The front lower corner of a vehicle's left side skirt needs a hold on the frame, with no fastener showing outside. Datum: a 4.8 mm screw that enters a frame beam from below; z = 0 is the beam's underside.

The skirt is 3 mm ABS, and its inner face stands 159 mm outboard of the screw. That face is flat only between 19 and 47 mm behind the screw: ahead of this it turns round the vehicle's corner, behind it swells into the wheel arch. Below z = 14 mm it curls inward. The skirt's top is held elsewhere.

Expect a 50 N pull outward on the skirt, road spray, and hands feeling for the screw. 30 a year.

A folded strip of 2 mm 5052-H32 runs from under the beam out to the skirt and is bonded to its inner face, so nothing shows outside.

The strip has a 30 mm wide foot with a 5.5 mm hole. On its way out it swings 31.5 mm to the rear and narrows to 22 mm, which fits the flat patch between corner and wheel arch. Before the skirt it rises at 45° and only then stands upright, so it passes over the curled-in edge. The upright part gives about 38 × 22 mm for the adhesive.

A 50 N pull at the middle of the bond, 38 mm up, bends the strip with 1.9 N m: about 130 MPa at 22 × 2 mm, below the 190 MPa or so at which this sheet yields. The foot's corners are rounded for the hands. Fingers that look for the screw also run along the strip's edges, which are sharp when the blank is cut: it is tumbled before it is folded, until they are broken all round by about 0.3 mm. At this size that needs no handwork.

The model, in CadQuery:

```python
"""Left corner tab. It holds the skirt's front corner, from under the impact beam; its screw is at the origin.
The blank is tumbled before it is folded, which breaks its edges by about 0.3; this isn't drawn."""

import math

import cadquery as cq

SIDE, FRONT = 430, 940  # outer faces
SHELL = 3
CLEAR = {3: 3.4, 4: 4.5, 5: 5.5, 6: 6.6, 8: 9, 10: 10.2, 12: 12.5}
RIVET_NUT_HEAD = 1.5
SHEET = 2
SPACER = 20
TUBE = 40
BEAM_X = FRONT - SHELL - SPACER - RIVET_NUT_HEAD - TUBE / 2
CORNER_TAB_X = 864
CORNER_TAB_Y = 268
ENDWAYS = "YZ"  # sketch in y and z; extrudes forward


def outline(plane, reach, *corners):
    """A polygon, extruded by reach to both sides of its plane; a third number at a corner is its radius."""
    body = (
        cq.Workplane(plane)
        .workplane(offset=-reach)
        .polyline([c[:2] for c in corners])
        .close()
        .extrude(2 * reach)
    )
    for c in corners:
        if len(c) > 2:
            spot = cq.Plane.named(plane).toWorldCoords((c[0], c[1], 0)).toTuple()
            body = body.edges(cq.selectors.NearestToPointSelector(spot)).fillet(c[2])
    return body


t, x, y = SHEET / 2, CORNER_TAB_X - BEAM_X, SIDE - SHELL - SHEET / 2 - CORNER_TAB_Y
m = t * math.tan(math.radians(45 / 2))  # shift of the surfaces' corners at a 45 degree bend

# Section of bent sheet; the inner radius is one thickness
sheet = outline(
    ENDWAYS,
    60,
    (-14, -SHEET),
    (y - 18 + m, -SHEET, 2 * SHEET),
    (y + t, 17 - m, 2 * SHEET),
    (y + t, 57),
    (y - t, 57),
    (y - t, 17 + m, SHEET),
    (y - 18 - m, 0, SHEET),
    (-14, 0),
)
blank = outline(
    "XY",
    70,
    (-15, -14, 5),
    (15, -14, 5),
    (15, 30, 20),
    (x + 11, y - 34, 20),
    (x + 11, y + 5),
    (x - 11, y + 5),
    (x - 11, y - 40, 20),
    (-15, 20, 20),
)
screw_hole = cq.Workplane("XY").workplane(offset=-10).circle(CLEAR[5] / 2).extrude(20)

result = sheet.intersect(blank).cut(screw_hole)
```
